- In a robot's base joint, a lug on the turning column must end its swing against rubber-like buffers. This piece passes the push from lug to buffers.
- Datum: the joint's axis and the floor of a curved track.
- Track: outer wall at 55.5 mm radius, 11 mm deep, centre line 48 mm radius over ±55°, with round ends of 7.5 mm radius. The inner side is a bearing ring of 42.5 mm radius.
- Lug: ±4.5° wide, out to 55 mm radius, 11.5 to 18 mm above the track's floor. The column's flange covers everything above 18 mm.
- The column must swing at least 170° each way before contact.
- A buffer 10 mm high fills each end of the track and needs 3 cm³.
- Push: 5 kN either way, in a crash.
- Greasy, enclosed. 300 a year.

Two jobs at two heights give two steps: a long body in the track, and a narrow nose that rises into the lug's path. It is milled from 6061-T6.

The nose is ±4.5°. With the lug's own ±4.5° it takes 9° from each side, so contact comes at 171°. It stands 17.7 mm high, 0.3 mm under the column's flange, which keeps the slider from climbing out. At its foot the nose is 7.7 mm long and 11.9 mm wide. 5 kN acting 4.1 mm higher bends it to about 173 N/mm², below the alloy's yield of about 275.

The body spans ±30° and leaves each buffer its 3 cm³. Its leading end lies about 22 mm ahead of the nose, which gives a lever against tipping. It is 10.5 mm high, so it stays below the track's rim, and has 0.3 mm to the outer wall.

The model, in CadQuery:

```python
"""Stop slider."""

import math
import cadquery as cq

LEAD = 0.5  # from the body's top up to the track's rim
SIZE_25 = dict(length=36, pilot=86)
PEDESTAL_TOP = 155
NECK_SEAT = -37
BASE_OUTPUT = PEDESTAL_TOP + NECK_SEAT + SIZE_25["length"]
SPOOL_FROM = 8
SLIDER_PLAY = 0.3
TRACK_R = 48
TRACK_W = 15
TRACK_DEPTH = 11
BASE_SLIDER = dict(  # pushed by its nose, between two buffers; angles are to each side of the middle
    inner=SIZE_25["pilot"] / 2 + SLIDER_PLAY,
    outer=TRACK_R + TRACK_W / 2 - SLIDER_PLAY,
    arc=30,
    h=TRACK_DEPTH - LEAD,
    nose=4.5,
    top=TRACK_DEPTH + BASE_OUTPUT + SPOOL_FROM - PEDESTAL_TOP - SLIDER_PLAY,
)


def sector(inner, outer, start, stop):
    """Part of a ring, between two angles."""

    def at(r, angle):
        return r * math.cos(math.radians(angle)), r * math.sin(math.radians(angle))

    middle = (start + stop) / 2
    return (
        cq.Workplane("XY")
        .moveTo(*at(inner, start))
        .lineTo(*at(outer, start))
        .threePointArc(at(outer, middle), at(outer, stop))
        .lineTo(*at(inner, stop))
        .threePointArc(at(inner, middle), at(inner, start))
        .close()
    )


sizes = BASE_SLIDER

slider = sector(sizes["inner"], sizes["outer"], -sizes["arc"], sizes["arc"]).extrude(sizes["h"])
nose = sector(sizes["inner"], sizes["outer"], -sizes["nose"], sizes["nose"]).extrude(sizes["top"])

result = slider.union(nose)
```
